Lead engineer's note on the upright that carries a vertical slide with laser optics. x is from the middle, z from the top of the foot it stands on.

**Front:** slide base, 150 wide, from z 21 to 521. Its M6 screws enter 12 deep at x ±67, z 71, 199, 343 and 471; 6 mm pins at x 0, z 199 and 343. The face must be clear of anything else.

**Below:** the foot's M8 screws at x 0 and ±58, and 8 mm pins at x ±38, in a row 10 behind the front face.

**Rear:** two ribs at x ±40, with M8 threads at z 50, 250 and 450, take the fore-and-aft bending. Three cable brackets need M4 pairs, 24 apart in height: x -62 at z 42 and 430; x 62 at z 311.

The optics weigh 15 kg and hang about 500 mm in front. The column moves at 250 mm/s. 40 a year.

The optics pull with 15 x 9.81 x 0.5 = 74 N m. The ribs take most of that, so this piece has to be a flat, well-joined face for the slide.

I make it 150 x 520 x 20 mm, milled from 6061-T6 and anodised. The 20 mm comes from the lower edge: M8 threads in its middle keep 6 mm of metal on each side, and they run 17 mm deep.

The rib screws go in from the front, where the slide covers them. Their heads therefore sink 9 mm, with 11 mm left below. The eight M6 threads go right through, so the slide's screws cannot bottom.

Pin holes for slide and foot fix the position; screws only clamp. The cable brackets get blind M4 threads, 11 mm deep, from the rear, so the front face stays whole there.

The model, in CadQuery:

```python
"""Column plate. Here z counts from the underside of the foot, so heights are 20 more than in the note; the front face is y = 29."""

import cadquery as cq

PITCH = {4: 0.7, 8: 1.25}
CLEAR = {8: 9}  # ISO 273, medium
COUNTERBORE = {8: 15}


def both(value):
    return (-value, value)


def span(size, middle=0):
    return (middle - size / 2, middle + size / 2)


def grid(xs, ys):
    """Every point made of the given values."""
    return [(x, y) for x in xs for y in ys]


def tapped(body, plane, points, size, depth):
    """Blind threads, drilled three pitches deeper. A thread right through is a hole of its major diameter."""
    body = body.copyWorkplane(plane).pushPoints(points).circle(size / 2).cutBlind(depth)
    drill = size - PITCH[size]
    return body.copyWorkplane(plane).pushPoints(points).circle(drill / 2).cutBlind(depth + 3 * PITCH[size])


SLIDE_W = 150
MOUNT_ALONG, MOUNT_ACROSS, MOUNT_FAR = 72, 67, 200
COLUMN_Y = 29
COLUMN_T = 20
COLUMN_H = 520
COLUMN_FOOT_T = 20
Z_MIDDLE = 291
RIB_X = both(40)
RIB_SCREWS = grid(RIB_X, (70, 270, 470))
COLUMN_FOOT_SCREWS = grid((-58, 0, 58), (0,))
COLUMN_EDGE_DOWELS = grid(both(38), (0,))
COLUMN_DOWELS = grid((0,), span(2 * MOUNT_ALONG, Z_MIDDLE))
MOUNT_SCREWS = grid(both(MOUNT_ACROSS), [Z_MIDDLE + a for a in both(MOUNT_ALONG) + both(MOUNT_FAR)])
SHELF_Z, TIE_PLATE_Z, FIXED_PLATE_Z = 62, 450, Z_MIDDLE + 40
CHAIN_PLATE_SCREWS = [
    (x, z + dz)
    for x, z in ((-62, SHELF_Z), (-62, TIE_PLATE_Z), (62, FIXED_PLATE_Z))
    for dz in both(12)
]

front = cq.Workplane("XZ", origin=(0, COLUMN_Y, 0))
back = cq.Workplane("XZ", origin=(0, COLUMN_Y + COLUMN_T, 0))
bottom = cq.Workplane("XY", origin=(0, COLUMN_Y + COLUMN_T / 2, COLUMN_FOOT_T))

part = (
    cq.Workplane("XY", origin=(0, COLUMN_Y, COLUMN_FOOT_T))
    .box(SLIDE_W, COLUMN_T, COLUMN_H, centered=(True, False, False))
    .copyWorkplane(front)
    .pushPoints(MOUNT_SCREWS + COLUMN_DOWELS)
    .hole(6)
    .copyWorkplane(front)
    .pushPoints(RIB_SCREWS)
    .cboreHole(CLEAR[8], COUNTERBORE[8], 8 + 1)
)
part = tapped(part, bottom, COLUMN_FOOT_SCREWS, 8, 17)
part = part.copyWorkplane(bottom).pushPoints(COLUMN_EDGE_DOWELS).circle(8 / 2).cutBlind(15)
part = tapped(part, back, CHAIN_PLATE_SCREWS, 4, 11)

result = part
```
